A flat steel spring in a fish robot's tail would crack at its screw holes if it bent there. Design the piece that presses it against the tail arm and moves the bending away from the holes.

Take x = 0 at the spring's front end, running back along it. The spring is 1.2 mm thick and 11 mm high here. Two M2 screws pass through spring and arm at x = 4 and 13, 5 mm above the spring's lower edge. A button pushes the spring outward, away from the arm, at x = 76, with up to 13 N at the end of its swing. It reverses at about 2 Hz.

The screws can take up to 2.5 mm of extra grip on each side. Fresh water, in view. There is one on each side of the arm, so twelve a year.

The spring lifts away from the arm, so its outer face needs a firm edge behind the last hole. I run the plate to x = 17, which is 4 mm past the rear screw. The spring then bends over that edge, where it has its full 11 mm of height and no hole.

The rear screw holds the spring flat on the arm, so I take moments there: the edge carries about 13 × 63/4 = 205 N. That bends the plate at the rear screw with 205 × 4 = 820 N mm. At 2 mm thick, and less the 2.2 mm hole, the section gives 820/5.87 = 140 MPa. The button only pushes outward, so the stress runs from 0 to 140 MPa, 70 either side of its mean. Half-hard sheet bears that; annealed sheet would not do. At 1 mm the same load would give about 560 MPa, past the brass's yield, and the edge would be eight times softer.

The outline is a plain rectangle, 17 x 11, that matches the spring. Brass C260 is softer than the spring steel, so it doesn't score it. The plate is laser-cut and then tumbled, since a sharp edge on the bending line would start the very crack that it should prevent.

The part in build123d (millimetres):

```python
"""Leaf clamp.

The spring's front end, x = 0 in the brief, is at x = -14 here, and the spring runs back toward -x.
y = 0 is the line of the screws, 5 above the spring's lower edge.
"""

import math
from build123d import *

CLEAR = {2: 2.2, 3: 3.2}
LEAF_SCREWS = [(-18, 0), (-27, 0)]
CLAMP_T, CLAMP_OUTLINE = 2, [(-14, -5, 1), (-14, 6, 1), (-31, 6, 1), (-31, -5, 1)]  # keeps the leaf's bending off its holes
RIVET_HOLE = 1.6


def outline(corners):
    """A polygon whose corners (x, y, radius) are rounded."""
    arcs = []
    for before, corner, after in zip(corners[-1:] + corners[:-1], corners, corners[1:] + corners[:1]):
        at = Vector(corner[:2])
        back, on = (Vector(before[:2]) - at).normalized(), (Vector(after[:2]) - at).normalized()
        setback = sum(corner[2:]) / math.tan(math.radians(back.get_angle(on)) / 2)
        arcs.append((at + back * setback, at + on * setback, -back))
    with BuildSketch() as sketch:
        with BuildLine():
            for (start, end, way), following in zip(arcs, arcs[1:] + arcs[:1]):
                if start != end:
                    TangentArc(start, end, tangent=way)
                Line(end, following[0])
        make_face()
    return sketch.sketch


corners = CLAMP_OUTLINE
t = CLAMP_T
screws = LEAF_SCREWS
rivets = ()

with BuildPart() as part:
    extrude(outline(corners), t, dir=(0, 0, 1))
    for places, d in ((screws, CLEAR[2]), (rivets, RIVET_HOLE)):
        if places:
            with Locations(*places):
                Hole(d / 2)

result = part.part
```
